A 400 W motor sits across the robot's lower arm and drives the elbow by a toothed belt. It needs a mount that also lets the fitter tension the belt, by about 1.5 mm either way.

Origin: the motor's axis, on the seat in the arm; y runs along the belt. The seat is a milled pocket, 73 mm in x by 97 mm in y, round a 66 × 67 mm opening that the motor hangs through. Four M5 threads lie at (±25, ±39).

The motor is 60 mm square and weighs 1.6 kg. It has a 50 mm spigot 2.5 mm high and four 5.5 mm holes on a 70 mm circle, on the diagonals, in a 7 mm flange. Its face is level with the seat. The pulley starts 9.5 mm above that, with the belt's middle at 23.75 mm. Peak belt pull is about 185 N. 400 a year.

A flat plate that slides in its pocket does both jobs. It is 66 × 93 mm, so it has 2 mm of room at each end for 1.5 mm of travel. Four slots, 5.5 mm wide and 8.5 mm long, let it move along the belt under its M5 screws.

The motor's screws come from behind, through its flange, so the plate itself must hold their threads. In 5 mm of S235 steel an M5 screw has a full diameter of thread, and the fitter has no loose nuts to hold while he screws the motor on. The plate also stays well below the pulley, which starts at 9.5 mm.

The centre hole is 50.3 mm for the 50 mm spigot. A close fit would gain nothing, because belt tension sets the motor's place.

Outline, hole and slots are laser-cut, the four threads are made on the mill, and zinc plating keeps off rust.

The model, in build123d:

```python
"""J3 motor plate."""

import math
from dataclasses import dataclass
from build123d import *

UP, DOWN, FRONT, REAR, LEFT, RIGHT = (Vector(v) for v in ((0, 0, 1), (0, 0, -1), (1, 0, 0), (-1, 0, 0), (0, 1, 0), (0, -1, 0)))
PITCH = {3: 0.5, 4: 0.7, 5: 0.8, 6: 1, 8: 1.25, 12: 1.75, 14: 2}
TAP_DRILL = {3: 2.5, 4: 3.3, 5: 4.2, 6: 5, 8: 6.8, 12: 10.2}
CLEARANCE = {3: 3.4, 4: 4.5, 5: 5.5, 6: 6.6}


@dataclass(frozen=True)
class Motor:
    side: float
    ears: float  # thickness of the flange
    pcd: float
    screw: int
    screws: int
    spigot: float
    shaft: float
    shaft_length: float
    lengths: tuple  # from the flange to the ends of stator, brake and encoder
    plate: float
    plugs: tuple  # from the flange to the power plug and the encoder plug
    plug: float


BIG = Motor(60, 7, 70, 5, 4, 50, 14, 30, (62, 94, 114), 5, (40, 104), 13)
BIG_SLOTS = (25, 39)


def stand(at, way=UP):
    """The place at a point, with z along way."""
    return Plane(at, x_dir=LEFT if abs(way.X) > 0.9 else (FRONT - way * way.X), z_dir=way).location


def circle_of(at, way, pcd, count, start=0):
    return [(stand(at, way) * Rot(0, 0, start + 360 * k / count) * Pos(pcd / 2, 0)).position for k in range(count)]


def corners_of(at, way, u, v):
    return [(stand(at, way) * Pos(a * u, b * v)).position for a, b in ((1, 1), (-1, 1), (-1, -1), (1, -1))]


def contour(circles, grow=0):
    """The face inside a string drawn anticlockwise round circles (x, y, r); a negative r is a hollow."""
    circles = [(x, y, r + grow) for x, y, r in circles]
    following = circles[1:] + circles[:1]
    headings = [math.atan2(b[1] - a[1], b[0] - a[0]) + math.asin((a[2] - b[2]) / math.dist(a[:2], b[:2])) for a, b in zip(circles, following)]
    touch = lambda c, t: Vector(c[0] + c[2] * math.sin(t), c[1] - c[2] * math.cos(t))
    edges = []
    for k, (here, there) in enumerate(zip(circles, following)):
        come, go = headings[k - 1], headings[k]
        if here[2]:
            turn = (go - come) % math.tau if here[2] > 0 else -((come - go) % math.tau)
            edges.append(Edge.make_three_point_arc(touch(here, come), touch(here, come + turn / 2), touch(here, go)))
        edges.append(Edge.make_line(touch(here, go), touch(there, go)))
    return Face(Wire(edges))


def rounded(points):
    """The face inside an anticlockwise polygon whose corners (x, y, r) are rounded."""
    circles = []
    for before, here, after in zip(points[-1:] + points[:-1], points, points[1:] + points[:1]):
        r, corner = (here[2] if len(here) > 2 else 0), Vector(here[:2])
        a, b = (Vector(before[:2]) - corner).normalized(), (Vector(after[:2]) - corner).normalized()
        centre = corner + (a + b) * (r / abs(a.cross(b).Z)) if r else corner
        circles.append((centre.X, centre.Y, r if b.cross(a).Z > 0 else -r))
    return contour(circles)


def oblong(x0, x1, y0, y1, r=0):
    return rounded([(x0, y0, r), (x1, y0, r), (x1, y1, r), (x0, y1, r)])


def disc(r, x=0, y=0):
    return Pos(x, y) * Face(Wire.make_circle(r))


def spun(points, at=(0, 0, 0), way=UP, angle=360):
    """A solid of revolution from corners (r, z, edge radius)."""
    return stand(at, way) * Solid.revolve(Plane.XZ * rounded(points), angle, Axis.Z)


@dataclass
class Tapped:
    """Metric coarse threads; spare: how many pitches deeper they are drilled than tapped."""
    points: list
    way: Vector
    m: int
    depth: float
    above: float = 1
    spare: float = 3

    @property
    def drilled(self):
        return self.depth + self.spare * PITCH[self.m]

    def shapes(self):
        r, core = self.m / 2, TAP_DRILL[self.m] / 2
        outline = [(0, -self.drilled - 0.36 * core), (core, -self.drilled), (core, -self.depth), (r, -self.depth), (r, self.above), (0, self.above)]
        return [spun(outline, p, self.way) for p in self.points]


def machine(features):
    """Cuts the features from the part being built."""
    add([shape for feature in features for shape in feature.shapes()], mode=Mode.SUBTRACT)


ORIGIN = Vector()


@dataclass
class Plate:
    outline: Face
    thick: float
    holes: list = ()  # (x, y, d), or with the slot's travel (dx, dy) after them
    work: list = ()

    def blank(self):
        openings = [contour([(x - s[0], y - s[1], d / 2), (x + s[0], y + s[1], d / 2)]) if s else disc(d / 2, x, y) for x, y, d, *s in self.holes]
        return self.outline.cut(*openings).face() if openings else self.outline


def motor_plate(motor, size, screws, travel):
    """Slotted along the belt, to tension it."""
    slots = [(p.X, p.Y, CLEARANCE[motor.screw], *travel) for p in corners_of(ORIGIN, UP, *screws)]
    taps = Tapped(circle_of((0, 0, motor.plate), UP, motor.pcd, motor.screws, 135), UP, motor.screw, motor.plate + 2)
    return Plate(oblong(-size[0] / 2, size[0] / 2, -size[1] / 2, size[1] / 2, 6), motor.plate, [(0, 0, motor.spigot + 0.3), *slots], [taps])


J3_MOTOR_PLATE = motor_plate(BIG, (66, 93), BIG_SLOTS, (0, 1.5))
sizes = J3_MOTOR_PLATE

with BuildPart() as piece:
    extrude(sizes.blank(), sizes.thick, dir=UP)
    if sizes.work:
        machine(sizes.work)

result = piece.part
```
